A driverless pallet carrier has a welded plate chassis. This part closes it at each end and carries the bumper's brackets. 80 are needed a year.

Heights are above the ground, widths from the vehicle's centreline.
- The side plates butt against its inner face, with their outer faces at ±634 mm, from 45 to 275 mm high. So does the floor plate, 45 to 51 mm high.
- At the front, 10 mm webs butt against it, centred at ±255 mm.
- At the rear, wheel supports 15 mm thick butt against it, centred at ±432.5 and ±567.5 mm. They bring in up to 6 kN upward per wheel.
- Two bumper brackets bolt to the outer face with M8 bolts at ±590 mm, 137.5 and 247.5 mm high. Nuts behind can't be reached.
- The housing's side walls begin at ±637 mm, and its end panels 277 mm up.
- Indoors, dry.

The plate has to close a welded box, pass on the wheel load and offer threads, so a flat S235 blank does it all. It is laser-cut, tapped, and painted with the chassis.

It is 1,268 mm wide and 230 mm high, from 45 to 275 mm. That covers the ends of both side plates and the floor, and stays 3 mm inside the housing's walls and 2 mm under its panels.

Standing on edge, it is a deep beam. A wheel's 6 kN acts 129 mm from the side plate's middle, which gives at most 0.8 kN m. The section modulus is 10 x 230² / 6 = 88,000 mm³, so the stress is about 9 MPa.

Strength therefore doesn't set the thickness. The threads do: 10 mm gives an M8 bolt 1.25 diameters of engagement, so the four bracket holes are tapped straight through and need no nuts. Both ends of the vehicle take the same plate.

CAD program (CadQuery, mm):

```python
"""End plate."""

import cadquery as cq

SIDES = (-1, 1)
HALF = 640
GROUND = 45
SKIRT = 275
SKIN = 3
INNER = HALF - SKIN
PLATE = 10
FIT_GAP = 3
CHASSIS_HALF = INNER - FIT_GAP
BAND_Z = (60, 325)
BAND_MID = sum(BAND_Z) / 2
BRACKET_BOLTS = [(590, -55), (590, 55)]

plate = (
    cq.Workplane("XZ")
    .center(0, (GROUND + SKIRT) / 2)
    .rect(2 * CHASSIS_HALF, SKIRT - GROUND)
    .extrude(-PLATE)
)
bolt_holes = (
    cq.Workplane("XZ")
    .pushPoints([(s * x, BAND_MID + z) for s in SIDES for x, z in BRACKET_BOLTS])
    .circle(8 / 2)
    .extrude(-PLATE)
)

result = plate.cut(bolt_holes)
```
